Each pole of a three-pole isolator is closed by a moving bridge that joins two fixed contacts.

Requirements:
- Carry 7.8 A without end, at 400 V.
- Carry two contact tips, 4 mm across, 31 mm apart, welded to its front face.
- Sit on a plastic plunger at its middle: a 2 mm peg, hot-staked over 1 mm of metal, between fork legs 8 mm apart.
- Take a spring of 4.6 mm outside diameter on its back, round the peg.
- Open by 3.1 mm. If the tips have welded lightly, the plunger must tear them loose at up to 50 N each.
- Arc splitters begin 19.5 mm to either side of the middle; stay clear of them.

The isolators are built at 10,000 a year, so 30,000 bridges are needed.

Current alone would be content with a flat strip; tearing a weld is what asks for stiffness. So the bridge is a channel, stamped from 1 mm brass in a progressive die, and silvered with its tips on.

It is 36 long, which leaves 1.5 before the splitters at each end. The channel is 7.8 wide, for the 8 mm fork, and 3.3 high. Its outer bends leave a flat 4.2 wide, just enough for the 4 mm tips. The spring sits inside, between the flanges. A 2.1 hole takes the peg.

With 50 N at each tip, 15.5 from the middle, the section at the hole bends by 775 N mm. That gives about 180 MPa, which cold-rolled brass bears. A much stronger weld would bend the bridge, so that case needs a test.

The same section carries less than 1 A/mm².

The model, in OpenSCAD:

```openscad
// Contact bridge.

$fn = 96;

STRIP_T = 1;
BRIDGE = 36;
BRIDGE_HOLE = 2.1;
BRIDGE_CHANNEL = [7.8, 3.3];
BRIDGE_BEND = 0.8;

eps = 0.01;

width = BRIDGE_CHANNEL[0];
height = BRIDGE_CHANNEL[1];

// A rectangle about the origin with rounded corners.
module oblong(size, radius) {
    offset(r = radius)
        square([size[0] - 2 * radius, size[1] - 2 * radius], center = true);
}

// The bent strip, open at the top.
module section() {
    intersection() {
        translate([0, height])
            difference() {
                oblong([width, 2 * height], BRIDGE_BEND + STRIP_T);
                oblong([width - 2 * STRIP_T, 2 * (height - STRIP_T)], BRIDGE_BEND);
            }
        translate([-width / 2 - eps, -eps])
            square([width + 2 * eps, height + eps]);
    }
}

module bridge() {
    difference() {
        rotate([90, 0, 90])
            linear_extrude(height = BRIDGE, center = true)
                section();
        translate([0, 0, -eps])
            cylinder(h = STRIP_T + 2 * eps, r = BRIDGE_HOLE / 2);
    }
}

bridge();
```
